- Covers the sloping front edge of a bureau's side, beside the writing flap, and finishes the corner where slope meets upright front.
- Datum, in side view: case front y = 0 (back is +), case underside z = 0.
- The side is 30 mm thick with its veneer. Its raw edge stands at y = 6 up to z = 676, turns with a 12 mm radius, and climbs at 42.5 degrees to y = 278, z = 925.5. A top veneer lies over that end.
- The finished slope must be 6 mm out from the raw one, to line up with the case's top rail.
- Below, the front board's end stops at z = 634, with its face at y = 0.
- The shut flap lies alongside, 1.5 mm away. Its lower end overhangs the case front to y = -20 and would look bare from the side.
- Nothing may project beyond y = -20.
- Knocks and hands only. One fits either side; 80 a year.

This edge is seen and knocked, so it is solid walnut, routed to outline and varnished. It is 30 mm wide, to cover core and veneer together, and 6 mm thick along the slope, as the top rail requires.

At the bottom the slope runs on past the case front into a small nose, 12 mm out. It shields about half of the flap's overhanging end. Under the nose a cove of 30 mm radius runs back to the front board's face at z = 634, so the projection has no square underside. The nose's two corners are rounded to 3 mm against knocks.

The grain follows the slope, so the long thin arm has no short grain. The upright toe under the nose does: it is 6 mm thick at its end, and the grain crosses it at 47.5 degrees. It can snap off in handling until it is glued to the side, which then backs it. The inner corner has the same 12 mm radius as the side's edge, and both can be cut with a router and still close up when glued. The section is the same across its width, so one part serves left and right.

CAD program (CadQuery, mm):

```python
"""Slope edging, laid in the slope's own axes: x = 0 is the middle of its width, y runs up the slope and z squarely out of it.

The origin lies at the brief's y = -2.2, z = 651.0; the outline is first drawn from the brief's datum, then moved.
"""

import math
import cadquery as cq

HEIGHT = 1150
WIDE_CORNER = 6
VENEER = 1.5  # sawn walnut, on the side and the top
SEAT_H = 32  # floor of the rebate that the case stands in
FOOT_H = 191
CASE_Z = FOOT_H + SEAT_H
CASE_H = HEIGHT - CASE_Z
SIDE_T, LIPPING = 30, 6
CORE_H = CASE_H - VENEER
DECK_Z, PANEL_T = 648, 28  # writing surface; deck, top and fall with their veneers
NOSE, NOSE_Z, NOSE_COVE_H, NOSE_COVE_R, NOSE_R = 12, 634, 20, 30, 3
HINGE_T = 1.5
KNUCKLE = 6.5
HINGE_GAP = 1  # from the flap's hinge pin to the front board's face, and to the flap's lower edge
HINGE_RISE = KNUCKLE / 2 - HINGE_T  # the pin above the writing surface
SLOPE = 42.5
FALL_PROUD = 9
SIN, COS = math.sin(math.radians(SLOPE)), math.cos(math.radians(SLOPE))
SLOPE_N = PANEL_T - FALL_PROUD  # the sides' slope, over the writing face


def slope_y(z, n):
    """Where the plane n over the shut fall's writing face reaches the height z."""
    return ((z - DECK_Z - HINGE_RISE) * COS - n - HINGE_RISE) / SIN - HINGE_GAP


def slope_z(y, n):
    return ((y + HINGE_GAP) * SIN + n + HINGE_RISE) / COS + DECK_Z + HINGE_RISE


HINGE_LINE = cq.Location((0, -HINGE_GAP, DECK_Z + HINGE_RISE))
ON_SLOPE = HINGE_LINE * cq.Location((0, 0, 0), (1, 0, 0), SLOPE) * cq.Location((0, 0, HINGE_RISE))

n = SLOPE_N - LIPPING
tip, knee, cove = (-NOSE, slope_z(-NOSE, SLOPE_N)), (LIPPING, slope_z(LIPPING, n)), (-NOSE, NOSE_Z + NOSE_COVE_H)
edging = (
    cq.Workplane("YZ")
    .workplane(offset=-SIDE_T / 2)
    .moveTo(*cove)
    .radiusArc((0, NOSE_Z), NOSE_COVE_R)
    .lineTo(LIPPING, NOSE_Z)
    .lineTo(*knee)
    .lineTo(slope_y(CORE_H, n), CORE_H)
    .lineTo(slope_y(CORE_H, SLOPE_N), CORE_H)
    .lineTo(*tip)
    .close()
    .extrude(SIDE_T)
)
for corner, r in (knee, 2 * WIDE_CORNER), (tip, NOSE_R), (cove, NOSE_R):
    edging = edging.edges("|X").edges(cq.selectors.NearestToPointSelector((0, *corner))).fillet(r)

# the grain follows the slope
result = cq.Workplane(obj=edging.val().moved(ON_SLOPE.inverse))
```
